Design the underside of a drone's starboard centre wing, which with the top skin forms a closed box round a foam core. One rotor pulling alone twists that box with 28 N m. Take x outboard from the aircraft's centreline and y aft from the main spar. The skin runs between the wing root's face at x 120 and the end plate's at x 584. The chord is 240 mm, from y −72 to y 168, constant along the span; the underside is curved for the first 52 mm or so, where it rises 9 mm to meet the top skin at the nose, and flat behind. It leaves room for a 110 × 66 mm hatch centred at x 310, y 46, for two boom hangers of 45 × 14 mm at x 495, y −24 and 116, and for wires that drop through a 28 × 54 mm window at x 495, y 47. A 122 × 74 mm frame bonded inside the skin carries the hatch, and round it the core is hollow from x 215 to 385 and y 0 to 90. From x 520 to 574 there is no core. Crews carry the aircraft by this wing. 40 a year.

Twist is what sizes this skin. The wing section encloses about 4,900 mm², so 28 N m makes a shear flow of 28,000 / 9,800 = 2.9 N/mm. In 0.5 mm sheet that is only 6 MPa. The hatch opening takes 67 of the 240 mm, so beside it the mean rises to 2.9 × 240 / 173 / 0.5 = 8 MPa. The three openings at x 495 take 89 mm together, so there it is at most 2.9 × 240 / 151 / 0.5 = 9 MPa, which is still little. The bonded foam keeps such thin metal from buckling; in the hollow round the hatch the widest bare strip, 34 mm, would buckle only above 70 MPa, and the 54 mm without a core between x 520 and 574 only above 28 MPa. I choose 5052-H32 aluminium, which is stiff in shear and bends readily.

Because the chord is constant, the skin unrolls flat. The laser cuts outline and openings, then the nose is curled and the front rolled. It stops 0.1 mm short of the root and the end plate. Its trailing edge lies at y 167.2, in line with theirs and 0.8 mm ahead of the chord's nominal end.

The hatch opening leaves a 0.3 mm seam. The hangers get 0.7 mm on each side and 0.3 mm at their square corners, so the skin never bears on them. The wire opening is 32 × 58 mm, 2 mm wider on each side than the window above, which keeps cables off the sheet's edge. The trailing edge is rounded to 0.2 mm for the hands that carry it.

The model, in CadQuery:

```python
"""Starboard inner bottom skin. Here x runs to port, so the skin lies at negative x; its flat underside is z = 0."""

import math
import cadquery as cq

SEAM = 0.3  # gap round hatches
TRIM = 0.1  # formed shells are trimmed this much short of what they butt against
CHORD = 240
TRAILING_Y = 168
INCIDENCE, FLAT_FROM = 2, 0.22  # the chord's slope, where the flat begins
SKIN = 0.8
INNER_SKIN = 0.5
EDGE_BREAK = 0.2  # on the trailing edges of these skins, where hands carry the wing
ROOT_X = 120
BREAK_X = 600
END_PLATE = 16
BOOM_X = 495
SLEEVE = dict(window=(20, 74))
HANGER = dict(y=(-24, 116), length=14, half=22.5)
ESC_HATCH = dict(size=(110, 66), centre=(310, 46))
FAR = 400


def sin(angle):
    return math.sin(math.radians(angle))


def cos(angle):
    return math.cos(math.radians(angle))


def tan(angle):
    return math.tan(math.radians(angle))


def wing_points(inset):
    """The lower line of the wing's section, inset from the outside: points of the curve from the nose to the flat, and the tail."""
    core = CHORD - 2 * SKIN

    def inside(u):
        rise = tan(INCIDENCE) * (1 - u)
        bulge = -rise * math.sqrt(1 - max(1 - u / FLAT_FROM, 0) ** 3)
        return TRAILING_Y - SKIN - (1 - u) * core, SKIN + (rise + bulge) * core

    def point(u):
        y, z = inside(u)
        if u:
            y1, z1 = inside(u + 1e-6)
            length = math.hypot(y1 - y, z1 - z)
            out = (z1 - z) / length, (y - y1) / length
        else:
            out = -cos(INCIDENCE), sin(INCIDENCE)
        return y + out[0] * (SKIN - inset), z + out[1] * (SKIN - inset)

    count = 10
    return [point(FLAT_FROM * (k / count) ** 2) for k in range(count + 1)], point(1)


def opening(x, y, length, width, radius):
    return cq.Workplane("XY").box(length, width, FAR).edges("|Z").fillet(radius).translate((x, y, 0))


INNER_SPAN = BREAK_X - END_PLATE - ROOT_X - 2 * TRIM


def inner_skin(start):
    outer, outer_tail = wing_points(0)
    inner, inner_tail = wing_points(INNER_SKIN)
    parameters = list(range(len(outer)))
    skin = (
        cq.Workplane("YZ", origin=(start, 0, 0))
        .spline(outer, parameters=parameters)
        .lineTo(*outer_tail)
        .lineTo(*inner_tail)
        .lineTo(*inner[-1])
        .spline(inner[::-1], parameters=parameters)
        .close()
        .extrude(INNER_SPAN)
    )

    # Where the top and the bottom skin meet.
    chord_plane = cq.Plane(origin=(0, TRAILING_Y - SKIN, SKIN), xDir=(1, 0, 0), normal=(0, tan(INCIDENCE), 1))
    above = cq.Workplane(chord_plane).workplane(offset=-TRIM).rect(4 * FAR, 4 * FAR).extrude(FAR)
    return skin.cut(above).faces(">Y").edges("|X").fillet(EDGE_BREAK)


def make_port_inner_bottom_skin():
    skin = inner_skin(ROOT_X + TRIM)
    length, width = ESC_HATCH["size"]
    skin = skin.cut(opening(*ESC_HATCH["centre"], length + 2 * SEAM, width + 2 * SEAM, 4 + SEAM))
    for y in HANGER["y"]:
        skin = skin.cut(opening(BOOM_X, y, 2 * HANGER["half"] + 1.4, HANGER["length"] + 1.4, 1.6))
    low, high = SLEEVE["window"][0] - 2, SLEEVE["window"][1] + 2
    return skin.cut(opening(BOOM_X, (low + high) / 2, 32, high - low, 7))  # the wires touch only the edge of the window above


result = make_port_inner_bottom_skin().mirror("YZ")
```
